In a clockwork dancing toy, a flat link pushes a block up and down, and this part joins the two. The block's back face is the datum. It has a 2.0 mm reamed hole, and a rod passes through the block with its surface 2.05 mm below that face. The link is 1.5 mm thick with a 2.75 mm eye; it swings about 20° each way, and the block must also be able to twist 5° each way against it about the rod, 2.5 mm being half the block's width. A fixed plate stands 4.5 mm behind the face. The dance loads the joint with under 1 N, but pulling the doll off its rod puts 25 N on it. It runs oiled, indoors, up to five strokes a second; 500 a year.

Twist decides the lengths here. At 5° the block's edge moves 2.5 x sin 5° = 0.22 mm toward the link, so I give the link 0.4 mm of float on each face: a journal of 2.3 mm for a link of 1.5 mm. Its diameter of 2.45 mm leaves 0.3 mm in the eye, where 5° needs about 0.14.

The pin is turned in one piece from free-cutting steel. Its 2.03 mm tail presses into the block and is 1.9 mm long, so it stops 0.15 mm short of the rod. A head of 4.2 x 0.7 mm keeps the link on and ends 3 mm from the block, clear of the plate. With the link against the head, 25 N acts 1.55 mm out and bends the tail with 47 MPa, which this steel carries easily.

The part in CadQuery (millimetres):

```python
"""Wrist pin."""

import cadquery as cq

SIDE_SHAKE = 0.05
LEAD_IN = 0.3
PRESS = 0.03
CRANK_T = 2
LINK_T = 1.5
LINK_BORE = 2.5
WRIST_FLOAT = 0.4
PIN_D, PIN_TAIL, PIN_HEAD, PIN_HEAD_H = LINK_BORE - SIDE_SHAKE, 2, 4.2, 0.7

journal = LINK_T + 2 * WRIST_FLOAT

pin = (
    cq.Workplane("XY")
    .circle(PIN_D / 2)
    .extrude(journal)
    .faces(">Z")
    .workplane()
    .circle(PIN_HEAD / 2)
    .extrude(PIN_HEAD_H)
    .faces(">Z")
    .edges()
    .chamfer(0.2)
    .faces("<Z")
    .workplane()
    .circle((PIN_TAIL + PRESS) / 2)
    .extrude(CRANK_T - 0.1)
    .faces("<Z")
    .edges()
    .chamfer(LEAD_IN)
)

result = pin
```
